This is the inner half of a cover over the left hip motor of a walking robot, and the motor's cable enters through it. The origin is on the motor's axis, level with the top of the 40 mm thick drive case; the halves meet in the case's middle plane. The motor is 56 mm across up to 61.5 mm; the encoder on it, 49 mm across with a plug 33 mm out on the pivot side, ends 72.5 mm up. On the pivot side the motor's own plug, 12 mm wide, reaches 36.5 mm out between 38 and 54 mm up, and a 7 mm cable with its plug fitted arrives square to the middle plane, 32.5 mm out and 44 mm up. There too a rail's end stands 20 mm above the case, 37 to 49 mm out and 9 to 17 mm off the middle plane. The case's edges lie 64 mm from the axis on the pivot side and 27 mm on the far side, where a lug stands out from 22 mm down, with a 5.5 mm fillet over it. M3 threads lie behind the case's side, 19 mm each way from the axis and 13 mm down. Two 2.9 mm tapping screws come through the other half, 34.5 mm out on the far side, 30 and 64 mm up. The motor needs air. 100 a year.

Only 100 a year of a thin, curved shell with gills: printed nylon, with a 2 mm wall.

The shell is half of an oval bullet. Beside the motor its inside is 30 mm from the axis, 2 mm clear; from 44 mm up it tapers, and leaves 0.8 mm at the motor's upper edge, 61.5 mm up. On the pivot side it stretches to 40 mm outside, which leaves about 1 mm round the plug's corners, and a few tenths at their top, where the shell tapers. The crown is 82 mm up, with 7.5 mm of air over the encoder.

The cable already has its plug, so a round hole won't do. A 9 mm slot runs out to the seam; the cable is laid in, and the other half closes it. A pocket at the foot clears the rail's end by about half a millimetre.

Gills 3 mm wide let the heat out, at 9 mm pitch beside the motor and 8 mm over the case's side. The skirt laps over the case and has two flat seats for the M3 screws. A rib up the far seam takes the tapping screws in 2.3 mm pilot holes, 6.5 mm deep.

The model, in CadQuery:

```python
"""Hip inlet cap B. Y is up the motor's axis, X points away from the pivot, and this half lies on the -Z side."""

import math
import cadquery as cq

PILOT = 2.3  # for 2.9 mm tapping screws in nylon
CASE_HALF = 20
ROOM_HALF = 17
CASE_X = (6, 97)
SCREW_X = 70
BLOCK_H = 28
CAP_H, CAP_HALF, CAP_X, CAP_WALL, CAP_TIP, CAP_INLET = 82, 32, (-40, 32), 2, 56, (-32.5, 44)
CAP_SEAT, CAP_BOLT = CASE_HALF + 2.6, (19, 15)  # a cap has screws of its own; the bearing block's lie flush under it
GILL_PITCH, GILL_W, GILL_TURN = 9, 3, 15  # the gills run round the cap to this far from its seam
SEAM_SCREWS = ([(34.5, 30), (34.5, 64)], 4, 9.5)  # they join a cap's halves: places, seat and length
RAIL_OVER = 20  # the hip's rail ends under its cap


def outline(plane, *nodes):
    """A closed wire through corners (x, y) and rounded corners (x, y, radius), from a sharp one."""
    points = [cq.Vector(n[0], n[1]) for n in nodes]
    wire = plane.moveTo(points[0].x, points[0].y)
    for i in range(1, len(nodes)):
        point = points[i]
        if len(nodes[i]) == 2:
            wire = wire.lineTo(point.x, point.y)
            continue
        before = (point - points[i - 1]).normalized()
        after = (points[(i + 1) % len(points)] - point).normalized()
        setback = nodes[i][2] * math.tan(before.getAngle(after) / 2)
        start, end = point - before * setback, point + after * setback
        wire = wire.lineTo(start.x, start.y).tangentArcPoint((end.x, end.y), relative=False)
    return wire.close()


def oblong(x0, x1, y0, y1, low, high):
    """A block between two heights."""
    return cq.Workplane("XY", origin=(x0, y0, low)).box(x1 - x0, y1 - y0, high - low, centered=False)


def slot(x0, x1, y, width, low, high):
    """A slot along X, by the centres of its ends, between two heights."""
    return cq.Workplane("XY", origin=((x0 + x1) / 2, y, low)).slot2D(x1 - x0 + width, width).extrude(high - low)


def rounds(diameter, low, high, spots):
    """Round bosses or holes between two heights."""
    return cq.Workplane("XY", origin=(0, 0, low)).pushPoints(spots).circle(diameter / 2).extrude(high - low)


def cap_body(wall):
    """Half of the oval bullet round the motor, from its tip on the case's sides to its crown; the origin is the motor's foot."""
    r, top, tip = CAP_HALF - wall, CAP_H - wall, CASE_HALF + 1.5 - wall
    flank = [(tip, -CAP_TIP), (r, -18, 130), (r, top - 36, 120), (r - 2.5, top, 14 - wall)]
    rear, front = CAP_X[0] + CAP_HALF, CAP_X[1] - CAP_HALF

    def section(x):
        return outline(cq.Workplane("ZY", origin=(x, 0, 0)), (0, -CAP_TIP), *flank, (0, top))

    return (
        section(front).extrude(front - rear)
        .union(section(front).revolve(90, (0, 0, 0), (0, 1, 0)))
        .union(section(rear).revolve(90, (0, 0, 0), (0, -1, 0)))
    )


near, far, inner, outer, front = CASE_X[0] - SCREW_X, CASE_X[1] - SCREW_X, CASE_HALF + 0.1, CAP_SEAT, CAP_X[1]
screws = [(s * CAP_BOLT[0], CAP_BOLT[1] - BLOCK_H) for s in (-1, 1)]

collar = outline(
    cq.Workplane("XY"),
    (near - 3, -50), (far + 3.5, -20), (far + 3.5, -2), (far - 2, 5), (-34, 27), (near - 3, 22.5, 10),
).extrude(outer).faces(">Z").edges().chamfer(1)

# a rib runs up the seam
rib = outline(
    cq.Workplane("XY"),
    (front - 8, 8), (front + 7, 22, 3), (front + 7, CAP_H - 10, 5), (front - 8, CAP_H - 4),
).extrude(8)

hollow = cap_body(CAP_WALL).cut(rounds(10, CASE_HALF, CAP_HALF, screws))
cap = (
    collar.union(rib)
    .union(cap_body(0))
    .cut(hollow)
    .cut(oblong(near - 0.3, far + 0.3, -80, 0.3, -inner, inner))
    .cut(oblong(0, 60, -80, -17, -inner, inner))
    .cut(oblong(near + 5, -20, 0, RAIL_OVER + 0.6, 0, ROOM_HALF + 0.5))
)

rows = range(8, CAP_H - 18, GILL_PITCH)
vents = [(y, 15) for y in rows] + [(-8, 8), (-16, 8), (-24, 7), (-32, 5)]
for y, reach in vents:
    cap = cap.cut(slot(-3 - reach, -3 + reach, y, GILL_W, 23, 40))
corners = [(18, front + 5, y) for y in rows[1:]] + [(CAP_X[0] - 5, -24, y) for y in rows[3:]]
for x0, x1, y in corners:
    cap = cap.cut(slot(x0, x1, y, GILL_W, GILL_TURN, 40))

cap = (
    cap.union(rounds(10, CASE_HALF, outer, screws))
    .cut(rounds(6.6, outer, 40, screws))
    .cut(rounds(3.4, 0, 40, screws))
)

spots, head, length = SEAM_SCREWS
cap = cap.mirror("XY").cut(rounds(PILOT, head - length - 1, 0, spots))

# open to the seam, so the cable is laid in with its plug
cap = cap.cut(slot(CAP_X[0] - 5, CAP_INLET[0], CAP_INLET[1], 9, -40, 40))

result = cap
```
